- Turns a robot arm through 90°, from the elbow joint's output into the forearm tube.
- Datum: where the joint's axis and the forearm's axis cross, in mm.
- Joint output: a 105.9 spigot, 12 long, its shoulder 72 from the datum along the joint's axis. It has eight radial M4 threads, 6 from the shoulder.
- A rubber band stretches over those screws; it needs a round seat of 116, 10.6 wide.
- Forearm tube: aluminium, 76 outside, 3 wall, starting 112 from the datum, square to the joint's axis.
- A 3.5 mm harness runs through and must not meet sharp corners.
- Load: 190 N m at peak. Rain.
- 50 a year.

Two round ends at right angles, 116 and 76 mm across, want a hollow bend between them. Fifty a year justify a pattern but not a die, so it is sand cast in A356 on a single core.

The outside flows through eight circles from the port to the neck, with a wall of 5 mm that thickens toward the port. That gives the harness a smooth way round. The spigot ends inside the tube in an edge 60 mm across, on which the harness would chafe if it were left square, so that edge is rounded to 1 mm when the spigot is milled.

The spigot only centres the tube; the load crosses in the weld round it. The weld must go through the tube's full wall, which makes a ring 76 mm outside and 70 inside: 190 N m / 12.1 cm³ = 16 MPa.

Only the two ends are machined. The 12 mm spigot is milled first and welded into the tube. The port is bored to 106 mm afterwards, so the weld can't pull it out of true. Its eight countersunk holes let the screw heads lie below the band's seat. They are 9.6 mm wide at the seat, though, and reach 10.8 mm from the shoulder, 0.2 past the band's edge, where rain could get in at the screws. So they are filled over the heads with sealant, flush with the seat, before the band goes on.

The model, in FreeCAD:

```python
"""Elbow."""

import FreeCAD as App
import Part
from FreeCAD import Vector
from math import cos, radians, sin

CLEAR = {3: 3.4, 4: 4.5, 5: 5.5, 6: 6.6, 8: 9.0, 10: 11.0}
LEAD = 0.5  # lead-in chamfer of bores, pilots and shaft ends
FOREARM_R = 38
TUBE_WALL = 3
TUBE_LAP = 12
LAP_PLAY = 0.15
ELBOW_H = 112
ELBOW_WALL = 5
ELBOW_ROWS = [(-61, 0, 0, 57.8), (-42, 2, 13, 57), (-25, 9, 26, 56), (-11, 22, 41, 53), (-3, 42, 56, 47), (-1, 67, 72, 41), (0, 87, 85, 38.5), (0, 104, 90, 38)]  # x, z, tilt, radius
R, PORT, SPIGOT, SPIGOT_R, M, COUNT = 60, 72, 12, 53, 4, 8
BAND_T = 2
PORT_R, PORT_ROOM = R - BAND_T, SPIGOT_R - 1.5
X, Z = Vector(1, 0, 0), Vector(0, 0, 1)


def countersink(place, out, m, depth):
    """For an ISO 10642 head whose top lies at the place, facing out."""
    head, r = 1.12 * m, CLEAR[m] / 2
    return [Part.makeCone(r, head + 1, head + 1 - r, place + out * (r - head), out),
            Part.makeCylinder(r, depth + r - head, place - out * depth, out)]


def port_holes():
    """Bore and screw holes of the port."""
    tools = [Part.makeCone(SPIGOT_R + LEAD, SPIGOT_R, LEAD, Vector(-PORT, 0, 0), X),
             Part.makeCylinder(SPIGOT_R, SPIGOT + 0.5 - LEAD, Vector(-PORT + LEAD, 0, 0), X)]
    for k in range(COUNT):
        a = radians((k + 0.5) * 360 / COUNT)
        out = Vector(0, sin(a), cos(a))
        place = Vector(-PORT + SPIGOT / 2, 0, 0) + out * (PORT_R - 0.3)
        tools += countersink(place, out, M, PORT_R - SPIGOT_R + 1)
    return tools


def elbow_bend(less=(0, 0)):
    """The elbow's flowing part, or its room if walls (at the port, elsewhere) are taken off."""
    rims = []
    for k, (x, z, tilt, r) in enumerate(ELBOW_ROWS):
        c, s = cos(radians(tilt)), sin(radians(tilt))
        rim = Part.Wire([Part.makeCircle(r - less[k > 0])])
        rim.Placement = App.Placement(Vector(x, 0, z), App.Rotation(Vector(-s, 0, c), Vector(0, -1, 0), Vector(c, 0, s), "ZXY"))
        rims.append(rim)
    return Part.makeLoft(rims, True, False, False, 8)


def elbow_body():
    z, lap = ELBOW_ROWS[-1][1], FOREARM_R - TUBE_WALL - LAP_PLAY
    port = Part.makeCylinder(PORT_R, SPIGOT, Vector(-PORT, 0, 0), X)
    collar = Part.makeCylinder(FOREARM_R, ELBOW_H - z, Vector(0, 0, z), Z)
    spigot = Part.makeCylinder(lap, TUBE_LAP, Vector(0, 0, ELBOW_H), Z)
    return elbow_bend().fuse(port).fuse(collar).fuse(spigot).removeSplitter()


def elbow_room(past=1):
    z, r = ELBOW_ROWS[-1][1], FOREARM_R - ELBOW_WALL
    port = Part.makeCylinder(PORT_ROOM, SPIGOT + past, Vector(-PORT - past, 0, 0), X)
    taper = Part.makeCone(r, r - 3, ELBOW_H - 2 - z, Vector(0, 0, z), Z)
    bore = Part.makeCylinder(r - 3, TUBE_LAP + past + 2, Vector(0, 0, ELBOW_H - 2), Z)
    return elbow_bend((ELBOW_WALL + 3, ELBOW_WALL)).fuse(port).fuse(taper).fuse(bore).removeSplitter()


body, room = elbow_body(), elbow_room()
elbow = body.cut(room)
elbow = elbow.cut(port_holes()).removeSplitter()  # sealant fills the countersinks over the screw heads, flush with the band's seat
rims = [e for e in elbow.Edges if abs(e.CenterOfMass.z - ELBOW_H - TUBE_LAP) < 0.01]
elbow = elbow.makeFillet(1, [min(rims, key=lambda e: e.Length)])  # the spigot's inner edge, which the harness may touch

result = elbow
Part.show(result)
```
